Rain must be kept off a battery under a sloping, hinged lid on an outdoor vehicle. This seal sits beneath the lid. Distances run down the lid from the hinge axis, and sideways from its centreline.

- Lid sheet: 4 to 218 mm from the axis.
- End walls: 3 mm thick, outer faces at ±152.5 mm. Shut, their edges stand 6.7 mm under the lid.
- Outer wall: its inside top edge is 218.9 mm from the axis and 8 mm under the lid, its outside one 221.5 mm and 6.7 mm. The lid slopes down toward it at 27°.
- Rivet heads, 7 mm across, stand under the lid 20 mm from the axis; the outermost are at ±129.5 mm.
- A hold-down pad fills 165 to 195 mm, ±80 mm.
- Water that enters at the hinge may run out through floor drains.
- Two rubber latches close the lid by hand.
- Opened, the lid stands upright. The vehicle's towing neck can swing across above the two rear lids, 223 mm over their hinge axis.
- 120 a year.

Because the hinge side may leak into the drains, three sides are enough, and the seal becomes a U. It is laser cut in one piece from 10 mm closed-cell foam, so there are no joints at the corners.

Over the end walls the foam is squeezed from 10 to 6.7 mm, by a third, which soft foam allows with hand-closed latches. These legs are 14 mm wide. They cover the wall edges and stay 5.5 mm clear of the outermost rivet heads.

The outer band is 18 mm wide and ends at 221 mm. It lies on the outer wall's edge from 218.9 mm on, which squeezes it to between 8 and 7 mm. Its inner edge at 203 mm leaves 8 mm to the pad.

A band that ended at 218 mm would miss the wall by 0.9 mm and let rain in. What runs off the lid would follow the foam's outer face, which leans inward, and drip into the box about 1.7 mm inside the wall. The lid's designer is therefore asked to lengthen the sheet by 3 mm, from 218 to 221 mm, so that it backs the whole band. Its lower edge then stands 2.6 mm outside the wall. Water that still follows the foam comes down on the wall's edge, where the squeezed foam keeps it out.

Neither may be longer, because of the neck. The foam's underside lies 16.5 mm below the hinge axis, square to the lid, so its corner swings at √(221² + 16.5²) = 221.6 mm, and the neck passes 1.4 mm above the opened lid. Only the rubber cable straps round the neck, 2 mm thick, can brush it. At 226 mm the water would drip off clear of the wall, but the corner would rise to 227 mm, about 4 mm too high.

The model, in FreeCAD:

```python
"""Lid seal. A rain seal on three sides; what passes the hinge runs out of the drains."""

import FreeCAD as App
import Part
from FreeCAD import Vector


BOX_LENGTH = 305
LID_SPAN = (4, 221)  # onto the outer wall's edge, yet under the neck when the lid is open
LID_SEAL_SHEET = 10


def block(x0, x1, y0, y1, z0, z1, radius=0):
    box = Part.makeBox(x1 - x0, y1 - y0, z1 - z0, Vector(x0, y0, z0))
    if not radius:
        return box
    return box.makeFillet(radius, [e for e in box.Edges if e.BoundBox.ZLength > (z1 - z0) / 2])


y = BOX_LENGTH / 2
seal = block(LID_SPAN[0] + 4, LID_SPAN[1], -y, y, -LID_SEAL_SHEET, 0, 3)
seal = seal.cut(block(-10, LID_SPAN[1] - 18, 14 - y, y - 14, -LID_SEAL_SHEET, 0, 5))

result = seal
Part.show(result)
```
